Each control surface of an unmanned aircraft has a servo buried behind the skin. This part closes the opening and holds the servo, so that both come out together.

- Datum: the servo's output axis, at the face of its lugs. The axis lies parallel to the skin, 18 mm inside its outer face.
- Servo body 54 x 26 x 102 mm, behind the lug face; two M4 threads 64 mm apart; round boss of 16 mm at the output.
- The arm's mid-plane is 11.5 mm in front of the lug face. Where it crosses the skin it needs a way out 50 mm long and 8 mm wide.
- Skin opening: 156 x 84 mm with round ends, its middle 38 mm behind the lug face.
- Pilot holes for four 2.9 mm tapping screws, on 78 x 152 mm.
- Servo torque 5 N m at peak; pushrod force 160 N, where the flap's 40 mm arm leans most and pulls at 31.4 mm from its axis.
- Outdoors; 84 a year.

Plate, servo wall and ribs in one piece would need a mould with several cores. At 84 a year, powder-printed PA12 does it without tooling, and it is tough enough for vibration.

The outer plate is 96 x 176 x 2 mm, so it laps the opening by 6 mm on the long sides and 10 mm at the ends. A 4 mm wall stands square on its inner side and takes the servo's lugs. The 5 N m becomes 5 / 0.064 = 78 N at each M4 screw. Half of the pushrod's 160 N comes on top, nearly square to that, so the worse screw takes about 120 N: 7.5 MPa on the 4 mm wall, which PA12 bears easily. The pushrod pulls along this wall, in its stiff direction.

The wall is 78 mm wide and passes through the rounded opening with the servo on it. Two ribs, 8 mm deep, run along the servo's sides and stiffen the thin plate.

The arm leaves through a 52 x 10 mm slot. It is open to rain, so the servo must be sealed itself.

CAD program (FreeCAD, mm):

```python
"""Servo cover. It carries the servo between two ribs, on a wall that crosses them, and comes out with it. z runs forward along the servo's output from the face of its lugs, x along the lugs, and -y out through the skin."""

import FreeCAD as App
import Part
from FreeCAD import Vector

SERVO = (54, 26, 102)
SERVO_LUGS = 64
SERVO_BOSS = 16
ARM_Z = 10
ARM_T = 3
ARM_PLANE = ARM_Z + ARM_T / 2
SERVO_HEIGHT, SERVO_WALL = 18, 4  # its axis from the outside of the skin; the wall that carries it
COVER, COVER_Z, COVER_SCREWS, COVER_SLOT = (96, 176, 2), -38, (78, 152), (52, 10)
CLEAR = {3: 3.4, 4: 4.5, 5: 5.5, 6: 6.6, 8: 9, 12: 13}
TAPPING_CLEAR = 3.2
X = Vector(1, 0, 0)


def grid(wide, long):
    return [(x * wide / 2, y * long / 2) for x in (-1, 1) for y in (-1, 1)]


def holes(points, d, depth):
    """Cylinders to cut round holes up from z = 0."""
    return [Part.makeCylinder(d / 2, depth, Vector(x, y, 0)) for x, y in points]


def slot(length, width, depth, y):
    """A slot along x with round ends, its middle at height y, to cut up from z = 0."""
    r = width / 2
    x = length / 2 - r
    edges = [
        Part.LineSegment(Vector(-x, y - r, 0), Vector(x, y - r, 0)).toShape(),
        Part.Arc(Vector(x, y - r, 0), Vector(x + r, y, 0), Vector(x, y + r, 0)).toShape(),
        Part.LineSegment(Vector(x, y + r, 0), Vector(-x, y + r, 0)).toShape(),
        Part.Arc(Vector(-x, y + r, 0), Vector(-x - r, y, 0), Vector(-x, y - r, 0)).toShape(),
    ]
    return Part.Face(Part.Wire(edges)).extrude(Vector(0, 0, depth))


COVER_PLACE = App.Placement(Vector(0, -SERVO_HEIGHT, COVER_Z), App.Rotation(X, 90))  # the middle of a servo's cover, on the skin; z points out

wide = SERVO_LUGS + 14

plate = Part.makeBox(*COVER, Vector(-COVER[0] / 2, -COVER[1] / 2, 0))
plate = plate.makeFillet(8, [e for e in plate.Edges if e.BoundBox.ZLength > COVER[2] / 2])
plate = plate.cut(slot(*COVER_SLOT, COVER[2], ARM_PLANE - COVER_Z))
plate = plate.cut(holes(grid(*COVER_SCREWS), TAPPING_CLEAR, COVER[2]))

rib_length = SERVO[2] + 18
ribs = [
    Part.makeBox(2, rib_length, 8, Vector(side * (SERVO[0] + 5) / 2 - 1, -rib_length / 2, -8))
    for side in (-1, 1)
]
cover = plate.multiFuse(ribs).transformed(COVER_PLACE.toMatrix())

wall = Part.makeBox(wide, SERVO_HEIGHT + 11.5, SERVO_WALL, Vector(-wide / 2, -SERVO_HEIGHT, 0))
wall = wall.cut(
    holes([(0, 0)], SERVO_BOSS + 0.6, SERVO_WALL)
    + holes([(side * SERVO_LUGS / 2, 0) for side in (1, -1)], CLEAR[4], SERVO_WALL)
)

result = cover.fuse(wall).removeSplitter()
Part.show(result)
```
